The inner end of a detachable aircraft wing needs a closing rib that holds the skins to shape and locates everything that plugs into the body. Measured aft from the leading edge, with heights from the thrust axis, it holds a 22 mm carbon sleeve at 117 mm (height 21), a 14 mm sleeve at 262 mm (height 13), a plain 10 mm dowel at 80 mm (height 23) and an 18 × 8 mm electrical plug at 283 mm (height 11). The section is 411 mm long and about 38 mm deep inside its 0.6 mm skins; in a 4 g gust the rib's share of the front sleeve's lift is put at 300 N. It may get damp at the joint, and 200 a year are needed.

Everything here lies in one plane, so a flat piece will do: 3 mm plywood, laser-cut. The beam puts outline and holes in one setting, so the holes sit alike in every wing. Varnish keeps damp out of the end grain. The edges that meet skins, sleeves and plug stay bare for the glue, which seals them.

The outline stays 0.15 mm inside both skins for glue. It stops near the tail, where it would be less than 3 mm high and would break in handling.

Each sleeve hole is 0.2 mm over its sleeve, so the sleeves can line up on a pair of master tubes while the glue sets. The dowel's hole is 10.2 mm and the plug's opening 18.2 × 8.2 mm.

About 8 mm of wood stays above and below the front sleeve. Its 300 N gives 300/(22 × 3) = 4.5 MPa of bearing and 300/(2 × 8 × 3) = 6.3 MPa of shear. I therefore cut no lightening holes.

The model, in FreeCAD:

```python
"""Rib A, at the wing's root; the letters run on to I at the tip.

x runs aft from a point 336 ahead of this rib's leading edge. In the tables y is the distance from the aircraft's middle and z the height above the thrust axis; the flat rib is drawn with that height as its y.
"""

import math

import FreeCAD as App
import Part
from FreeCAD import Vector

UPPER = 1
LOWER = -1
GLUE = 0.15
BOND = 0.1
PLY = 3  # ribs, webs, bulkheads and trays
MID = 4
SKIN, THICK, REFLEX = 0.6, 0.0475, 0.09
ROOT, TIP = (205, 335, 22, 746, MID), (1420, 940, 11, 1171, 18)  # y, leading x, z, trailing x, z
JOINERS = ((453, 21, 20, 17), (598, 13, 12, 10))  # x, z, diameter, bore
SLEEVE_WALL = 1
RIB_Y = (207.3, 368, 550, 735, 923, 1123, 1196, 1398, 1418)  # F and G flank the servo
LOCK = (416, 216, 23, 10)  # x, y of the screw, z, diameter of the dowel
PLUG, PLUG_X, PLUG_Z = (18, 8), 619, 11


def swell(u):
    """NACA four-digit thickness, 1 at its greatest."""
    return 2.969 * math.sqrt(u) - 1.26 * u - 3.516 * u ** 2 + 2.843 * u ** 3 - 1.036 * u ** 4


def foil(u, y, side, x0, z0, x1, z1, half, edge):
    camber = (x1 - x0) * REFLEX * u * (1 - u) * (0.85 - u)
    return Vector(x0 + (x1 - x0) * u, y, z0 + (z1 - z0) * u + camber + side * (half * swell(u) + edge * u))


def wing(u, y, side):
    t = (y - ROOT[0]) / (TIP[0] - ROOT[0])
    x0, z0, x1, z1 = [a + (b - a) * t for a, b in zip(ROOT[1:], TIP[1:])]
    return foil(u, y, side, x0, z0, x1, z1, THICK * (x1 - x0), SKIN) + Vector(0, 0, side * BOND)


def normal(u, y, side):
    p = wing(u, y, side)
    n = (wing(u + 1e-5, y, side) - p).cross(wing(u, y + 0.1, side) - p)
    return n * (side / n.Length)


def share(x, y):
    front, back = wing(0, y, UPPER).x, wing(1, y, UPPER).x
    return (x - front) / (back - front)


def height(x, y, side, depth):
    u = share(x, y)
    return wing(u, y, side).z - depth / normal(u, y, side).z


def spline(points):
    curve = Part.BSplineCurve()
    curve.interpolate(Points=points, Parameters=[float(i) for i in range(len(points))])
    return curve.toShape()


def rib_face(y, wall):
    """A rib's outline under both skins; it stops where it would be under 3 high."""
    faces = (y - PLY / 2, y + PLY / 2)

    def z(x, side):
        return side * min(side * height(x, f, side, wall + GLUE) for f in faces)

    x0, x1 = wing(0.015, faces[1], UPPER).x + 1, wing(0.99, faces[0], UPPER).x
    while z(x1, UPPER) - z(x1, LOWER) < 3:
        x1 -= 1
    xs = [x0 + (x1 - x0) * (i / 24) ** 1.7 for i in range(25)]
    upper = [Vector(x, z(x, UPPER), 0) for x in xs]
    lower = [Vector(x, z(x, LOWER), 0) for x in reversed(xs)]
    return Part.Face(Part.Wire([
        spline(upper),
        Part.makeLine(upper[-1], lower[0]),
        spline(lower),
        Part.makeLine(lower[-1], upper[0]),
    ]))


def root_holes():
    """Joiners, lock dowel and plug."""
    holes = [Part.makeCylinder(d / 2 + SLEEVE_WALL + 0.1, PLY + 2, Vector(x, z, -PLY / 2 - 1))
             for x, z, d, _ in JOINERS]
    holes.append(Part.makeCylinder(LOCK[3] / 2 + 0.1, PLY + 2, Vector(LOCK[0], LOCK[2], -PLY / 2 - 1)))
    length, width = PLUG[0] + 0.2, PLUG[1] + 0.2
    holes.append(Part.makeBox(length, width, PLY + 2,
                              Vector(PLUG_X - length / 2, PLUG_Z - width / 2, -PLY / 2 - 1)))
    return holes


def plate(face, thickness):
    """A flat piece about its mid-plane."""
    return face.translated(Vector(0, 0, -thickness / 2)).extrude(Vector(0, 0, thickness))


k = 0

y = RIB_Y[k]
result = plate(rib_face(y, SKIN), PLY)
for hole in root_holes():
    result = result.cut(hole)

Part.show(result)
```
